Two bare copper charging contacts sit in a window of a robot's steel rear panel. This part carries them from inside and keeps them apart from the steel.

- Datum: centre of the window, which is 98 × 24 mm in 3 mm sheet.
- Contacts: 40 × 16 × 5 mm, centred at x = ±25, lying against this part. Each has M4 threads 13 mm either side of its centre, for M4 × 12 screws from behind that must not come through its face.
- A cable lug screws to the middle of each contact's back. It is 8 mm wide and reaches from 4 mm below centre to 11.5 mm above.
- The panel has M3 threads at x = ±59.
- The dock presses each contact inward with 20 N, at 29.4 V and up to 10 A.
- 1,200 a year.

A flat plate is enough: the contacts reach through the panel's window by themselves. I mill it from 8 mm glass-epoxy sheet, FR4 of class V-0, and drill the screw holes in the same clamping. Acetal insulates too and is tough, but it burns on once lit (UL 94 HB), and a dirty or loose contact can run hot at 10 A while the robot charges unattended. The glass wears cutters and makes harmful dust, so the mill needs carbide tools and an extractor.

The thickness suits the screws: an M4 × 12 leaves 4 mm for the 5 mm contact and stays below its face. At 136 × 40 mm the plate overlaps the window by 19 mm at the ends, 8 mm below and 4 mm above, counting the higher top edge that the lugs need.

Two upright slots, 11 × 18 mm, let the lugs sit directly on copper, so current doesn't pass through a plastic-clamped joint. They are set 3.5 mm high to follow the lug's shape.

In a window 24 mm high the lugs come too near the steel. Their tops, 11.5 mm above centre, lie bare 0.5 mm from an edge at 12 mm, and the play in the screw holes, 0.2 mm at the panel and 0.25 mm at the contact, can take up nearly all of that. So I ask the panel's designer to move the window's top edge up 4 mm, to 16 mm above the datum; the datum and the other edges stay. That leaves 4.5 mm to the lug, and the plate still overlaps the steel there by 4 mm.

A slot leaves 22 mm of height. With 20 N acting 34 mm from the panel screw, the stress there is 680 / (22 × 8² / 6) = 2.9 MPa.

The model, in CadQuery:

```python
"""Insulator, drawn lying flat: y points up in the robot, and the face at z = 0 bears on the contacts."""

import cadquery as cq

CLEAR = {3: 3.4, 4: 4.5, 5: 5.5, 6: 6.6}
CONTACT_X = 25
CONTACT_SCREWS = 26
INSULATOR, INSULATOR_SCREW_X, LUG_WINDOW = (136, 40, 8), 59, (11, 18)

INSULATOR_FIXINGS = [(s * INSULATOR_SCREW_X, 0) for s in (-1, 1)]
CONTACT_FIXINGS = [(s * CONTACT_X + k * CONTACT_SCREWS / 2, 0) for s in (-1, 1) for k in (-1, 1)]

block = (
    cq.Workplane("XY")
    .box(*INSULATOR, centered=(True, True, False))  # FR4 sheet of class V-0, milled
    .edges("|Z")
    .fillet(3)
    .faces(">Z")
    .workplane(origin=(0, 0, 0))
    .pushPoints([(s * CONTACT_X, (LUG_WINDOW[1] - LUG_WINDOW[0]) / 2) for s in (-1, 1)])
    .slot2D(LUG_WINDOW[1], LUG_WINDOW[0], 90)
    .cutThruAll()
    .pushPoints(CONTACT_FIXINGS)
    .hole(CLEAR[4])
    .pushPoints(INSULATOR_FIXINGS)
    .hole(CLEAR[3])
)

result = block
```
